This back half of a washing machine's dial module is measured from the knob axis and its own back face. It carries an 88 mm board at z 5.2, with a 3.6 mm hole at (12.5, -20.5) and a 4 x 3 mm slot at (-12.5, 21.5), under 50 N of knob push; the 97 x 100 mm cover, underside at z 16, has four 1 mm loops, flush at y ±50, with windows 15 mm wide at x ±29.2 (front) and 5 mm at ±34.3 (rear), ending at z 9.8. The cover's dish comes down to z 13.4 over the end walls, 7.6 mm wide at the front wall's outer face (y -50), 20.5 mm at its inner face (y -48) and up to 56.4 mm at the rear. When the knob is pulled off, the loops pass 50 N of pull to this piece. The console brings 20 mm hooks at y ±30.7, catching at x ±54.3 to 56.5, z 6.5, and 8 mm bosses to z 7 at (-55.5, 0) and (55.5, 5) for ST3.9 screws; a plug enters from the left below the board, into a four-way JST XA header with its pins at x -24, centred on y 3; it must be V-0 and stand drips, and 200,000 are needed yearly.

Hooks, loops and a board all meet this piece, so I place its mould parting first. It runs under the latch lugs at z 9.8 and climbs to the tops of the catch bars at 11.7. The piece is then moulded between two plates without slides, in V-0 ABS with 2 mm walls.

Four ribs, 3.2 mm high, cross the floor from wall to wall and take the knob's push, with hollow posts under the board's corners. Two 2.8 mm pins guide the board; the one in the slot has 0.1 mm a side and stops it turning.

The end walls step back 2.2 mm behind the loops. The ramped lugs reach 0.6 mm past the loops' inner faces and have flat undersides to hold them.

Guide ribs 21 mm apart lead each hook to its bar. The ears have 9 mm wide pockets for the bosses. On the left, walls up to 8 mm deep keep drips off the plug's opening.

The part in CadQuery (millimetres):

```python
"""Tray."""

import math
import cadquery as cq

case_w, case_l, corner_r, cover_z, seam = 97, 100, 5, 16, 0.3
tray_h = cover_z - seam  # the seam closes only while the latches are pressed home
wall = 2
rib_t = 1.2
play = 0.2
draft, blade_draft, shut_off, root_r = 1, 0.5, 5, 0.5
recess_x, recess_w, recess_d, blend_r = 29.2, 26.2, 2.2, 2.2  # the wall steps back behind each latch
split_end, split_side, ramp_x, band_out = 9.8, 11.7, 42.5, 0.8  # the outside rib follows the tray's parting line
parting_line = [(-case_w / 2, split_side), (-ramp_x, split_end), (ramp_x, split_end), (case_w / 2, split_side)]
slot_z, slot_w = 12.8, 41  # the end wall is lowered under the dish
rear_slot_z, rear_slot_w = 13.1, 57
dimple_d, dimple_z, dimple_deep = 2, 4, 0.15
front_latch = (recess_x, 20, 2.5, 11, -1)
rear_latch = (34.3, 10, 2.5, 4.4, 1)
loop_t = 1
engage, lug_h, lug_land, lug_side = 0.6, 3, 0.8, 0.8
guide_y, guide_t, guide_x, guide_low, guide_top, guide_r, guide_lean = (19.2, 42.2), 2, 53.5, 2.4, 18.3, 2.2, 21
bar_x, bar_t, bar_low = 56.5, 2.2, 6.5
ear_x, ear_w, ear_r, ear_low, ear_split, ear_step = 62.5, 12, 2, 5, 8, 0.3
ear_hole_x, ear_hole_d, ear_seat = 55.5, 5, 7  # the pockets take the console's 8 mm bosses, ST3.9 screws go in from the back
ears = [(-1, 0), (1, 5)]  # side and y: the right one is offset, so the module fits the console one way only
shield_x, shield_r, shield_heel_r, front_shield_h, rear_shield_h, rear_shield_x = 8.5, 4, 0.8, 8, 3.2, 52.3
port_w = 27.5  # opening for the harness
port_x, port_corner = 18, 2
tie_x, tie_y, tie_l, tie_w, tie_bar = -43.5, -12.5, 3.2, 2, 1.8  # eye for a 2.5 mm cable tie on the harness
board_t = 1.6
board_z = 5.2
board_top = board_z + board_t
post_d, rib_x, rib_y = 7, 12.5, 17
pin_d = 2.8
pin_proud = 2
pins = [(rib_x, -20.5), (-rib_x, 21.5)]  # the header in its port lets the board go on one way only
well_x = 37.5
well_y = 39


def lean(height, angle=draft):
    return height * math.tan(math.radians(angle))


def tray_outline(inset=0, width=case_w, length=case_l):
    end = [(-width / 2, -length / 2)]
    for x in (-recess_x, recess_x):
        end += [
            (x - recess_w / 2, -length / 2),
            (x - recess_w / 2 + recess_d, -length / 2 + recess_d),
            (x + recess_w / 2 - recess_d, -length / 2 + recess_d),
            (x + recess_w / 2, -length / 2),
        ]
    end.append((width / 2, -length / 2))
    outline = cq.Wire.makePolygon([(x, y, 0) for x, y in end + [(-x, -y) for x, y in end]], close=True)
    outline = outline.fillet2D(corner_r, [v for v in outline.Vertices() if abs(v.X) > ramp_x])
    outline = outline.fillet2D(blend_r, [v for v in outline.Vertices() if abs(v.X) < ramp_x])
    return outline.offset2D(-inset)[0] if inset else outline


def blade(y, thick, z):
    """Stock for an upright plate across the case: thickest at height z, drafted both ways."""
    return (
        cq.Workplane("XY", origin=(0, y, z))
        .rect(2 * ear_x, thick)
        .extrude(tray_h + front_shield_h, both=True, taper=blade_draft)
    )


def guide_rib(y, low=guide_low, inner=(case_w - wall) / 2, outer=guide_x, foot_r=root_r):
    """A left-hand guide rib with its end of the catch bar; drawn on under the tray, it is a shield."""
    foot, beside = (lean(bar_low - low, guide_lean) - outer, low), -case_w / 2 - play
    profile = (
        cq.Sketch()
        .polygon([
            foot, (lean(low) - inner, low), (lean(tray_h) - inner, tray_h), (beside, tray_h), (beside, guide_top),
            (lean(guide_top - split_side) - guide_x, guide_top), (-guide_x, split_side), (-bar_x, split_side),
            (lean(split_side - bar_low) - bar_x, bar_low), (-outer, bar_low), foot,
        ])
        .vertices(">Y").fillet(guide_r).reset()
        .vertices(cq.selectors.NearestToPointSelector((foot[0], foot[1], 0))).fillet(foot_r).reset()
    )
    rib = cq.Workplane("XZ", origin=(0, y, 0)).placeSketch(profile).extrude(guide_t, both=True)
    return rib.intersect(blade(y, guide_t, split_side))


def outside_rib():
    band = (
        cq.Workplane("XZ")
        .polyline([(x, z - rib_t) for x, z in parting_line] + parting_line[::-1])
        .close()
        .extrude(case_l, both=True)
    )
    gaps = (
        cq.Workplane("XZ")
        .pushPoints([(-recess_x, 0), (recess_x, 0)])
        .rect(front_latch[1] + 1, 2 * tray_h)
        .extrude(case_l, both=True)
    )
    stock = (
        cq.Workplane("XY")
        .add(tray_outline(0, case_w - 2 * play, case_l + 2 * band_out))
        .toPending()
        .extrude(tray_h)
    )
    return band.cut(gaps).intersect(stock)


def tray_room():
    outline = tray_outline(wall + 1)
    sections = [
        outline.offset2D(1 - lean(tray_h - z))[0].moved(cq.Location((0, 0, z)))
        for z in (wall, tray_h)
    ]
    return cq.Workplane(obj=cq.Solid.makeLoft(sections, True)).edges("<Z").fillet(root_r)


def harness_port():
    left, side = -port_x - case_w / 2, port_w / 2
    eye_x, eye_y = tie_x + tie_l / 2 + tie_bar, tie_y + tie_w / 2 + tie_bar
    return (
        cq.Workplane("XY")
        .polyline([
            (left, eye_y), (eye_x, eye_y), (eye_x, -side),
            (-port_x - port_corner, -side), (-port_x, port_corner - side),
            (-port_x, side - port_corner), (-port_x - port_corner, side), (left, side),
        ])
        .close()
        .extrude(ear_low, taper=shut_off)
    )


def ear_places(x):
    return [(side * x, y) for side, y in ears]


def rounded(width, length, radius):
    return cq.Sketch().rect(width, length).vertices().fillet(radius).reset()


def rib_section():
    """Section of a floor rib, with its root fillets and a foot sunk in the floor."""
    foot, top = rib_t + root_r, rib_t / 2 - lean(board_z - wall)
    return (
        cq.Sketch()
        .polygon([
            (-foot, wall / 2), (foot, wall / 2), (foot, wall), (rib_t / 2, wall), (top, board_z),
            (-top, board_z), (-rib_t / 2, wall), (-foot, wall), (-foot, wall / 2),
        ])
        .vertices(cq.selectors.BoxSelector((-rib_t, wall - root_r, -1), (rib_t, wall + root_r, 1)))
        .fillet(root_r)
        .reset()
    )


def floor_rib(length):
    return cq.Workplane("XZ").placeSketch(rib_section()).extrude(length / 2, both=True)


near, far = guide_y

# Body, widest at the parting line
sections = [
    tray_outline(inset).moved(cq.Location((0, 0, z)))
    for z, inset in ((0, lean(split_end)), (split_end, 0), (split_side, 0), (tray_h, lean(tray_h - split_side)))
]
tray = cq.Workplane(obj=cq.Solid.makeLoft(sections, True)).union(outside_rib())

# Guide ribs in pairs, each pair joined by a catch bar
for y in (-far, -near, near, far):
    tray = tray.union(guide_rib(y).rotate((0, 0, 0), (0, 0, 1), 180))
for y in (-far, far):
    tray = tray.union(guide_rib(y))
tray = tray.union(
    cq.Workplane("XY", origin=(0, 0, split_side))
    .rarray(2 * bar_x - bar_t, near + far, 2, 2)
    .rect(bar_t, far - near)
    .extrude(bar_low - split_side, taper=draft)
)

# Shields round the plug
tray = tray.union(guide_rib(-near, -front_shield_h, shield_x, guide_x, shield_r))
tray = tray.union(guide_rib(near, -rear_shield_h, shield_x, rear_shield_x, shield_r))
tray = tray.union(
    cq.Workplane("XY", origin=(-shield_x - guide_t / 2, 0, 0))
    .rect(guide_t, 2 * near)
    .extrude(-front_shield_h, taper=draft)
)
tray = tray.faces("<Z").edges(">X").fillet(shield_heel_r)

# Screw ears
for step, to in ((0, ear_low), (ear_step, split_side)):
    tray = tray.union(
        cq.Workplane("XY", origin=(0, 0, ear_split))
        .pushPoints(ear_places(ear_x - ear_w))
        .placeSketch(rounded(2 * (ear_w - step), ear_w - 2 * step, ear_r - step))
        .extrude(to - ear_split, taper=draft)
    )
pocket_in, pocket_out = case_w / 2 + play, ear_x - ear_step - rib_t
tray = tray.cut(
    cq.Workplane("XY", origin=(0, 0, split_side))
    .pushPoints(ear_places((pocket_in + pocket_out) / 2))
    .placeSketch(rounded(pocket_out - pocket_in, ear_w - 2 * (ear_step + rib_t), root_r))
    .extrude(ear_seat - split_side, taper=draft)
)
tray = tray.cut(
    cq.Workplane("XY").pushPoints(ear_places(ear_hole_x)).circle(ear_hole_d / 2).extrude(split_side)
)

# Ramped lugs for the latches
lug_root = case_l / 2 - recess_d - lean(tray_h)
lug_tip = case_l / 2 - loop_t + lean(cover_z - split_end, blade_draft) + engage
for x, _, _, lug_w, end in (front_latch, rear_latch):
    for side in (-1, 1):
        tray = tray.union(
            cq.Workplane("XZ", origin=(side * x, end * lug_root, split_end + lug_h / 2))
            .rect(lug_w, lug_h)
            .workplane(offset=-end * (lug_tip - lug_root))
            .center(0, (lug_land - lug_h) / 2)
            .rect(lug_w - 2 * lug_side, lug_land)
            .loft()
        )

# Room inside, harness port with its tie eye, lowered end walls and dimple
tray = tray.cut(tray_room()).cut(harness_port())
tray = tray.cut(cq.Workplane("XY", origin=(tie_x, tie_y, 0)).rect(tie_l, tie_w).extrude(wall))
for z, w, end in ((slot_z, slot_w, -1), (rear_slot_z, rear_slot_w, 1)):
    tray = tray.cut(
        cq.Workplane("XY", origin=(0, end * case_l / 2, tray_h))
        .rect(w, 3 * (recess_d + wall))
        .extrude(z - tray_h, taper=draft)
    )
dimple_y = case_l / 2 - lean(split_end - dimple_z) - dimple_deep
tray = tray.cut(
    cq.Workplane("XZ", origin=(0, -dimple_y, dimple_z)).circle(dimple_d / 2).extrude(wall)
)

# Seats for the board: corner posts, and ribs that carry a push on the knob to the walls
post_mid = (post_d - rib_t) / 2
post = (
    cq.Workplane("XZ", origin=(post_mid, 0, 0))
    .placeSketch(rib_section())
    .revolve(360, (-post_mid, 0, 0), (-post_mid, 1, 0))
)
for x in (-well_x, well_x):
    for y in (-well_y, well_y):
        tray = tray.union(post.translate((x, y, 0)))
for side in (-1, 1):
    tray = tray.union(floor_rib(case_l - wall).translate((side * rib_x, 0, 0)))
    tray = tray.union(
        floor_rib(case_w - wall).rotate((0, 0, 0), (0, 0, 1), 90).translate((0, side * rib_y, 0))
    )

# Two pins guide the board, which the cover shuts in
tray = tray.union(
    cq.Workplane("XY", origin=(0, 0, wall))
    .pushPoints(pins)
    .circle(pin_d / 2)
    .extrude(board_top + pin_proud - wall)
    .faces(">Z")
    .edges()
    .chamfer(root_r)
)

result = tray
```
